A servo's pushrod moves level; a control ring on a rotor mast has to move up and down. This lever links the two. Datum: its pivot axis, along y; x points away from the mast, z up, mm.
- Pivots: two shoulder screws, 3 mm across and 3.2 long, in lugs whose outer faces are 24 apart. The lugs reach 27 below the axis and 4 beyond it in +x.
- Ring: the same screws in two bosses, also 24 across, on the mast at x=-26. They move ±4.7 straight up and down.
- Pushrod: an M2.5 ball screw 21 below the axis, on the +y side. It pulls and pushes along x with up to 142 N: the servo stalls at 1 N m, and at full pitch its 8 mm horn has 7.05 mm of leverage.
- The mast passes between the ring's bosses; nothing may cross there.
- Little play, long life in dust, constant small movements.
- 80 a year.

The ring must be lifted evenly on both sides, so the lever is a fork. I mill it from a 7075-T6 block and hard anodise it, because its holes are the bearings.

Each cheek is 3 mm thick on a 3.2 mm shoulder, and the inner faces are 24.2 mm apart: 0.1 mm of play a side. Pivot holes and slots are 3.03 mm for the 3 mm shoulders. The ring moves straight while the lever swings by about 10°, so the distance grows from 26 to 26.4 mm; slots with 0.75 mm to each side take that up. A 4 mm bridge behind the pivot joins the cheeks, well away from the mast.

The pushrod's arm hangs from the +y cheek, outside the lug, and is 6.5 mm wide. Its bending is 142 N x 17.5 mm = 2485 N mm on 21 mm3, about 118 MPa, where the alloy yields at some 500 MPa. A 5.2 mm fillet leads it into the cheek.

CAD program (OpenSCAD, mm):

```openscad
// Pitch lever. A fork that pivots on y; its slots take the ring's pivots, its bell arm the pushrod.

$fn = 96;
eps = 0.01;

PIVOT_L = 3.2;
PIVOT_HOLE = 3.03;
RING_HALF = 12;
LEVER_X = 26;
LEVER_BELL = 21;
LEVER_EYE = 7;
LEVER_BRIDGE = [6.5, 10.5];
LEVER_SLOT = 1.5;
LEVER_T = 3;
BELL_W = 6.5;
CHEEK = RING_HALF + (PIVOT_L - LEVER_T) / 2;

outer = CHEEK + LEVER_T;
tip = -LEVER_X - LEVER_SLOT / 2 - LEVER_EYE / 2;
bell_fillet = 5.2;
window_r = 1.6;

module slot(d, start, end) {
    hull()
        for (p = [start, end])
            translate(p) circle(d = d);
}

// Along y, at height z
module bore(d, start, end, z = 0) {
    translate([0, end + eps, z])
        rotate([90, 0, 0])
            cylinder(d = d, h = end - start + 2 * eps);
}

module fork_profile() {
    difference() {
        hull() {
            translate([tip + LEVER_EYE / 2, 0]) circle(d = LEVER_EYE);
            translate([0, -LEVER_EYE / 2]) square([LEVER_BRIDGE[1], LEVER_EYE]);
        }
        slot(PIVOT_HOLE, [-LEVER_X - LEVER_SLOT / 2, 0], [-LEVER_X + LEVER_SLOT / 2, 0]);
    }
}

module bell_profile() {
    // Rounds only the inner corners, where the arm meets the cheek
    offset(r = -bell_fillet) offset(delta = bell_fillet) {
        slot(BELL_W, [0, 0], [0, -LEVER_BELL]);
        square([2 * LEVER_BRIDGE[1], LEVER_EYE], center = true);
    }
}

// The gap between the cheeks, open past the tip
module window() {
    linear_extrude(2 * LEVER_EYE, center = true)
        hull()
            for (x = [LEVER_BRIDGE[0] - 3 * LEVER_X + window_r, LEVER_BRIDGE[0] - window_r],
                 y = [-CHEEK + window_r, CHEEK - window_r])
                translate([x, y]) circle(r = window_r);
}

module lever() {
    difference() {
        union() {
            difference() {
                rotate([90, 0, 0])
                    linear_extrude(2 * outer, center = true) fork_profile();
                window();
            }
            translate([0, outer, 0])
                rotate([90, 0, 0])
                    linear_extrude(LEVER_T) bell_profile();
        }
        bore(PIVOT_HOLE, -outer, outer);
        bore(2.5, CHEEK, outer, -LEVER_BELL);
    }
}

lever();
```
